- Job: close the belly of an aircraft's pod below the flat crown of its landing-gear spring.
- Datum: pod centreline, mid-length of the opening, underside of the crown.
- Opening: 92 mm long, right across the belly. The spring leaves through the flanks above it.
- Pod's outer surface to continue: flat belly 20.7 mm below the datum, falling 2.4° aft, flat to 69 mm each side, then rising at 45°, with 8 mm corner radii.
- Crown: 12.7 mm aluminium, with two M4 threads through it, 35 mm each side of centre.
- Motion: the crown's middle bows down about 1 mm in a hard landing.
- Load: air pressure of 1 kPa, about 16 N in all; grit from the wheels.
- Must come off from below with a key.
- 20 a year.

The cover continues the belly's outline, with the lower part of both chines, and hangs from the only fixed points on offer, the two threads in the crown. I sinter it in PA12: 20 a year don't pay for a forming tool, and the posts grow in one piece with the 2 mm wall.

Each post is 12 mm across and reaches up to the crown. The screw sits in an 8.5 mm well from below, under a 4 mm floor, so an M4 × 10 takes 6 mm of thread and its head stays out of the airflow.

The rim stops 4 mm below the crown, so only the posts touch the spring. The cover rides with the crown when it bows. A gap of 0.3 mm at the front and rear edges keeps it off the pod's wall.

The model, in build123d:

```python
"""Gear cover, where it sits in the aircraft: x to port, y aft from the nose tip, z up from the runway.

The brief's datum lies at (0, 1160, 150.26).
"""

import math
from build123d import *

ALU_SHEET = 3.04
PORT, STARBOARD = SIDES = (1, -1)
CLEAR = {3: 3.4, 4: 4.5, 5: 5.5, 6: 6.6, 8: 8.4}  # clearance holes by screw size
POD_FRONT = 315
POD_HALF, POD_RIM, POD_TOP = 103, 301, 321
BELLY_FRONT, BELLY_FALL = 165, 2.4  # height at the nose joint, degrees that it falls towards the tail
CHINE, POD_CORNER, POD_WALL = 26, 8, 2
POD_DRAFT = 3  # the flanks lean in towards the belly
SEAM = 0.3  # gap between covers
DECKS = {  # underside, thickness, half width, frame ahead, frame behind, tab centre, tab width
    "battery": (172, 6, 55, "nose", "bay", 35, 30),
    "turret": (245, 6, 92, "bay", "tank", 45, 30),
    "tank": (152, 4, 67, "tank", "gear", 35, 30),
    "gear": (166, 12, 93.8, "gear", "fire", 45, 40),  # reaches both flanks, and closes the pod over the opening for the bow
}
BOW_THICK = 12.7
BOW_Y = (1120, 1200)
BOW_MID = sum(BOW_Y) / 2
GEAR_CUT = (BOW_Y[0] - 6, BOW_Y[1] + 6, 167)  # opening for the bow: front, rear, top
GEAR_COVER_SCREWS = [(s * 35, BOW_MID) for s in SIDES]
UP, DOWN, AFT, AHEAD, LEFT, RIGHT = (Vector(v) for v in ((0, 0, 1), (0, 0, -1), (0, 1, 0), (0, -1, 0), (1, 0, 0), (-1, 0, 0)))
BASED = (Align.CENTER, Align.CENTER, Align.MIN)


def tan(degrees):
    return math.tan(math.radians(degrees))


def spot(at, way, across=None):
    """A place whose z points along way."""
    return Location(Plane(origin=Vector(at), z_dir=Vector(way), x_dir=None if across is None else Vector(across)))


def station(y):
    """The plane across the aircraft at y: its x is x, its y is z."""
    return Plane(origin=(0, y, 0), x_dir=LEFT, z_dir=AHEAD)


def block(xs, ys, zs, mode=Mode.ADD):
    with Locations((min(xs), min(ys), min(zs))):
        Box(*(abs(b - a) for a, b in (xs, ys, zs)), align=Align.MIN, mode=mode)


def boss(at, way, d, length, mode=Mode.ADD):
    with Locations(spot(at, way)):
        Cylinder(d / 2, length, align=BASED, mode=mode)


def bore(at, way, d, depth):
    boss(at, way, d, depth, Mode.SUBTRACT)


def outline(corners, inset=0):
    """A face through corners (x, y, radius), counter-clockwise, drawn in by inset."""
    points, ends, edges = [Vector(c[0], c[1]) for c in corners], [], []
    for k, corner in enumerate(corners):
        u, v = (points[k] - points[k - 1]).normalized(), (points[(k + 1) % len(points)] - points[k]).normalized()
        turn = math.atan2(u.cross(v).Z, u.dot(v))
        tip = points[k] + UP.cross(u + v) * (inset / (1 + u.dot(v)))
        radius = corner[2] - math.copysign(1, turn) * inset if len(corner) > 2 and corner[2] else 0
        back = radius * math.tan(abs(turn) / 2)
        ends.append((tip - u * back, tip + (v - u).normalized() * radius * (1 / math.cos(turn / 2) - 1), tip + v * back, radius))
    for (start, middle, end, radius), following in zip(ends, ends[1:] + ends[:1]):
        edges += [Edge.make_three_point_arc(start, middle, end)] if radius else []
        edges.append(Edge.make_line(end, following[0]))
    return Face(Wire(edges))


def belly(y):
    return BELLY_FRONT - (y - POD_FRONT) * tan(BELLY_FALL)


def pod_row(y):
    return y, POD_HALF, belly(y), POD_TOP, CHINE, POD_TOP - POD_RIM


def pod_section(row, inset=0):
    _, half, bottom, top, chine, bevel = row
    low, radius = half - (top - bevel - bottom - chine) * tan(POD_DRAFT), min(POD_CORNER, chine)
    right = [(low - chine, bottom, radius), (low, bottom + chine, radius), (half, top - bevel, 0), (half - bevel, top, radius)]
    return outline(right + [(-x, z, r) for x, z, r in right[::-1]], inset)


def pod_body(rows, inset=0):
    with BuildPart() as part:
        loft([station(row[0]) * pod_section(row, inset) for row in rows], ruled=True)
    return part.part


def pod_shell(front, rear, zs):
    """The pod's wall between two stations and two heights."""
    with BuildPart() as part:
        add(pod_body([pod_row(front), pod_row(rear)]))
        add(pod_body([pod_row(front - 1), pod_row(rear + 1)], POD_WALL), mode=Mode.SUBTRACT)
        block((-2 * POD_HALF, 2 * POD_HALF), (front - 1, rear + 1), zs, Mode.INTERSECT)
    return part.part


BOW_TOP = DECKS["gear"][0] - ALU_SHEET

under = BOW_TOP - BOW_THICK
with BuildPart() as part:
    add(pod_shell(GEAR_CUT[0] + SEAM, GEAR_CUT[1] - SEAM, (0, under - 4)))
    for x, y in GEAR_COVER_SCREWS:
        boss((x, y, under), DOWN, 12, under - belly(y) - 0.8)
        bore((x, y, under), DOWN, CLEAR[4], 5)
        bore((x, y, under - 4), DOWN, 8.5, 40)

result = part.part
```
